- Ends the aft half of an underwater pressure hull and plugs into the forward half. Datum: the joint face, on the hull's axis.
- Aft: welded to a shell 530 mm outside with a 12.7 mm wall, which starts 31 mm behind the face.
- Forward: enters a socket of 470 mm bore, at least 45 mm deep, with a 2.5 mm lead-in at its mouth. The joint must be watertight.
- Two keys, 9.5 mm wide, hold the halves together. Their middle lies 16 mm behind the face and they reach in to a radius of 258.75 mm. The band that carries them lies close on the hull to 55 mm behind the face.
- An 8 × 40 mm pin, 248 mm above the axis, stands 26 mm forward of the face and clocks the halves.
- A battery tray that reaches 214 mm from the axis must slide through.
- Sea pressure 3.0 MPa outside, air inside. 12 a year.

The tray sets the bore at 436 mm, 4 mm clear of its corners. 6061 plate welds to the shell, and a ring this large is milled from plate. Spigot, shoulder and grooves are finished after welding, so that distortion doesn't reach the seals.

The spigot is 469.5 mm across and 34 mm long, with 0.25 mm of play all round. Two grooves, 8.6 mm wide, take O-rings of 7 mm cord. The gap of 5.7 mm from groove floor to socket squeezes them by about 19%, and 11.3 mm of metal stays under each groove.

At depth the hull's end load is π × 265² × 3.0 = 660 kN. The shoulder takes it on the face outside the socket's lead-in, at about 15 MPa. The key groove, 11.5 mm wide and 6.6 mm deep, gives the keys 0.4 mm of play on the side that holds.

An 8 mm tail of 251.3 mm radius slips into the shell with 1 mm to spare, which holds the two near enough in line for the weld. The keys' band covers this weld, so it is dressed flush with the hull.

The part in CadQuery (millimetres):

```python
"""Spigot ring. The origin is the middle of the joint face; Z runs aft and -X is up."""

from math import radians, tan
import cadquery as cq

HULL_R = 265
HULL_WALL = 12.7
HULL_IN = HULL_R - HULL_WALL
WELD_PLAY = 1  # on the radius, between a rolled or spun shell and what is welded into it
RING_BORE_R = 218
RING_TAIL = 8
SPIGOT_RING_WIDTH = 31
CLOCK_PIN, CLOCK_PIN_R, CLOCK_PIN_SEAT = (8, 40), 248, 14  # it finds its hole as the first O-ring enters
SPIGOT_R, SPIGOT_LENGTH = 235, 34
HULL_PLAY = 0.25
HULL_GROOVE = (8.6, 5.7)
HULL_SEALS = (-23.3, -9.3)
KEY_GROOVE_X, KEY_GROOVE = 16.6, (11.5, 6.6)  # a key has 0.4 of play to the flank that holds and 1.6 to the other
PIN_GRIP = 0.02  # a dowel's hole is reamed so much under its size
CHAMFER = 1


def groove(r, z, width, depth):
    """The four corners of a groove in a cylinder, toward +Z."""
    return [(r, z - width / 2), (r - depth, z - width / 2), (r - depth, z + width / 2), (r, z + width / 2)]


def turned(points):
    return cq.Workplane("XZ").polyline(points).close().revolve(360, (0, 0, 0), (0, 1, 0))


def drilled(d, depth):
    return turned([(0, 0.5), (d / 2, 0.5), (d / 2, -depth), (0, -depth - d / 2 * tan(radians(31)))])


def hull_seal(r, z):
    return groove(r, z, HULL_GROOVE[0], HULL_GROOVE[1] - HULL_PLAY)


r, tail, end = SPIGOT_R - HULL_PLAY, HULL_IN - WELD_PLAY, SPIGOT_RING_WIDTH + RING_TAIL
seals = [corner for z in HULL_SEALS for corner in hull_seal(r, z)]
ring = turned([
    (RING_BORE_R, -SPIGOT_LENGTH),
    (r - CHAMFER, -SPIGOT_LENGTH),
    (r, -SPIGOT_LENGTH + CHAMFER),
    *seals,
    (r, 0),
    (HULL_R, 0),
    *groove(HULL_R, KEY_GROOVE_X, *KEY_GROOVE),
    (HULL_R, SPIGOT_RING_WIDTH),
    (tail, SPIGOT_RING_WIDTH),
    (tail, end - CHAMFER),
    (tail - CHAMFER, end),
    (RING_BORE_R, end),
])
clock_hole = (
    drilled(CLOCK_PIN[0] - PIN_GRIP, CLOCK_PIN_SEAT + 1)
    .rotate((0, 0, 0), (1, 0, 0), 180)
    .translate((-CLOCK_PIN_R, 0, 0))
)

result = ring.cut(clock_hole)
```
